Under the front of a rinse dryer lies an open-topped pocket into which its wet door is lowered. Design the pocket's right wall.

Measured from the wall's lower front corner, these panels end against its inner face and must be located for a watertight joint:
- floor: 9.5 mm thick, from 0 to 9.5 up, 4.85 to 243.15 back, let 1.5 into the front and rear panels;
- front panel: 0 to 6.35 back, full height;
- rear panel: 241.65 to 248 back, full height;
- dam: 59 to 65.35 back, up to 129.5.

The pocket is 365 high, level with the underside of the cabinet above. The panels are 447.3 long, and the faces of the two side walls stand 444.3 apart.

If the drain blocks, water stands 120 mm deep before the dam. DI water with traces of acid. 150 a year.

Water 120 mm deep presses with only 1.2 kPa, so tight joints matter more than strength. Polypropylene stands the acid traces and can be hot-gas welded to the other panels. I use 6.35 mm sheet, routed to 248 × 365.

The panels are 3 mm longer than the space between the walls, so each end enters its wall by 1.5 mm. Four grooves of that depth are routed in the inner face, for floor, front, rear and dam. They set the pocket square without a welding jig and leave 4.85 mm of wall behind them.

Each groove is 0.1 mm wider per side than its panel. Its corners are rounded to 2.5 mm for the cutter, so it runs on past the panel's end; otherwise the panel's square corner would foul the round one. At the wall's edges the grooves run out and become rebates. All of them lie in one face, so the sheet is routed in one set-up.

The part in build123d (millimetres):

```python
"""Pocket right side. x runs to the rear, y up and z outward from the inner face; the wall's lower front corner lies at x = -3, y = 320."""

from build123d import *

WALL = 6.35  # 1/4 in polypropylene
PANEL = 9.5  # 3/8 in polypropylene
DADO = 1.5
DADO_R = 2.5
CAP_T = 3
LOW_Z = 320
HIGH_Z = 685
STEP_Y = 248
SHELF_Z = LOW_Z + PANEL
FRONT_Y = -CAP_T
TUB_REAR_Y = STEP_Y - CAP_T
BASE_Y = TUB_REAR_Y - WALL
DAM_Y, DAM_H = 56, 120  # keeps the door's drips in the front of the pocket
WELD_GAP = 0.1
CORNER = (Align.MIN,) * 3


def block(x0, x1, y0, y1, z0, z1, mode=Mode.ADD):
    with Locations((x0, y0, z0)):
        Box(x1 - x0, y1 - y0, z1 - z0, align=CORNER, mode=mode)


def rounded(wide, high, r, places, z0, z1, mode=Mode.SUBTRACT, plane=Plane.XY):
    """Windows, pockets or pads with round corners; with no radius, slots with round ends."""
    with BuildSketch(plane.offset(z0)) as sketch:
        with Locations(*places):
            if r:
                RectangleRounded(wide, high, r)
            else:
                SlotOverall(max(wide, high), min(wide, high), rotation=90 * (high > wide))
    extrude(sketch.sketch, amount=z1 - z0, mode=mode)


def housing(x0, x1, y0, y1, face, plane=Plane.XY):
    """A shallow groove or rebate in the face at that height, for the edge of another panel. Its round ends run on past that edge."""
    more_x, more_y = (DADO_R, WELD_GAP) if x1 - x0 > y1 - y0 else (WELD_GAP, DADO_R)
    rounded(x1 - x0 + 2 * more_x, y1 - y0 + 2 * more_y, DADO_R, [((x0 + x1) / 2, (y0 + y1) / 2)], face - DADO, face + DADO, plane=plane)


inner = 0

with BuildPart() as part:
    block(FRONT_Y, TUB_REAR_Y, LOW_Z, HIGH_Z, 0, WALL)
    housing(FRONT_Y, TUB_REAR_Y, LOW_Z, SHELF_Z, inner)
    for y, top in ((FRONT_Y, HIGH_Z), (BASE_Y, HIGH_Z), (DAM_Y, SHELF_Z + DAM_H)):
        housing(y, y + WALL, LOW_Z, top, inner)

result = part.part
```
